When a live 200 A elbow is pulled off, its 12.7 mm probe draws an arc out of the contact. This part has to put it out at a current zero.

Datum: the tips of the contact fingers, outward positive. The part sits in a plastic tube, 24.2 mm outside, that needs at least 2.5 mm of wall. The tube's mouth is at +52.7, and its last 3 mm are kept for guides. The tube is moulded and can take any shape on the inside.

The probe must pass freely. On a fault, tube and liner are thrown out together and stop from 15 m/s within 1 mm. The liner must not shift in the tube, then or under gas at 3 MPa. 20,000 a year.

Acetal gives off much gas when an arc touches it and leaves little carbon; a melamine filler adds to the gas. It also moulds well, which suits the volume.

The arc is cooled best in a narrow gap, so the bore is 13 mm at its waist, 0.15 mm a side over the probe. From there it opens slightly towards both ends, as draft for two pins that meet at the waist. The first 5 mm, next to the fingers, widen to about 14.6 mm as a gas room. With 48 mm of length the liner uses nearly all the tube ahead of the fingers.

The outside is 18 mm, which leaves the tube 3.1 mm of wall. Two grooves, 3 mm wide and 0.6 deep, are formed by side slides and filled by the tube's plastic. At the stop, 7.5 g × 15² / (2 × 0.001) gives about 840 N, or 2.6 MPa of shear across the two keys.

The model, in build123d:

```python
"""Snuffer liner. Gives off the gas that puts out the arc; two grooves key it in the tube.
Z points outward from the liner's inner end, which lies at +1 from the finger tips."""

from math import radians, tan
from build123d import *

DRAFT, PIN_DRAFT = 2 * tan(radians(1)), 2 * tan(radians(0.6))  # on the diameter, for each mm
EDGE, LEAD = 0.3, 1  # lengths along Z: of each groove's sloping flanks, and of the cone from gas room to bore
ROOT_R = 0.6  # small corners of mouldings
LINER_D, LINER_BORE, LINER_L, LINER_WAIST_Z = 18, 13, 48, 28
GAS_ROOM_D, GAS_ROOM_L = 14.6, 5
KEY_GROOVE_D, KEY_GROOVE_W, KEY_GROOVES_Z = 16.8, 3, (11, 40)


def half_section(*corners):
    """A sketch to revolve about Z, through corners (diameter, z) or (diameter, z, fillet radius)."""
    with BuildSketch(Plane.XZ) as section:
        Polygon(*[(d / 2, z) for d, z, *_ in corners], align=None)
        for d, z, radius in (c for c in corners if len(c) == 3):
            fillet(section.vertices().sort_by_distance((d / 2, z))[0], radius)
    return section.sketch


throat = GAS_ROOM_L + LEAD
with BuildPart() as liner:
    revolve(half_section((GAS_ROOM_D, 0), (LINER_D, 0), (LINER_D, LINER_L),
                         (LINER_BORE + PIN_DRAFT * (LINER_L - LINER_WAIST_Z), LINER_L), (LINER_BORE, LINER_WAIST_Z),
                         (LINER_BORE + PIN_DRAFT * (LINER_WAIST_Z - throat), throat),
                         (GAS_ROOM_D - DRAFT * GAS_ROOM_L, GAS_ROOM_L)), Axis.Z)
    for z in KEY_GROOVES_Z:
        revolve(half_section((KEY_GROOVE_D, z, ROOT_R), (LINER_D, z - EDGE), (LINER_D, z + KEY_GROOVE_W + EDGE),
                             (KEY_GROOVE_D, z + KEY_GROOVE_W, ROOT_R)), Axis.Z, mode=Mode.SUBTRACT)

result = liner.part
```
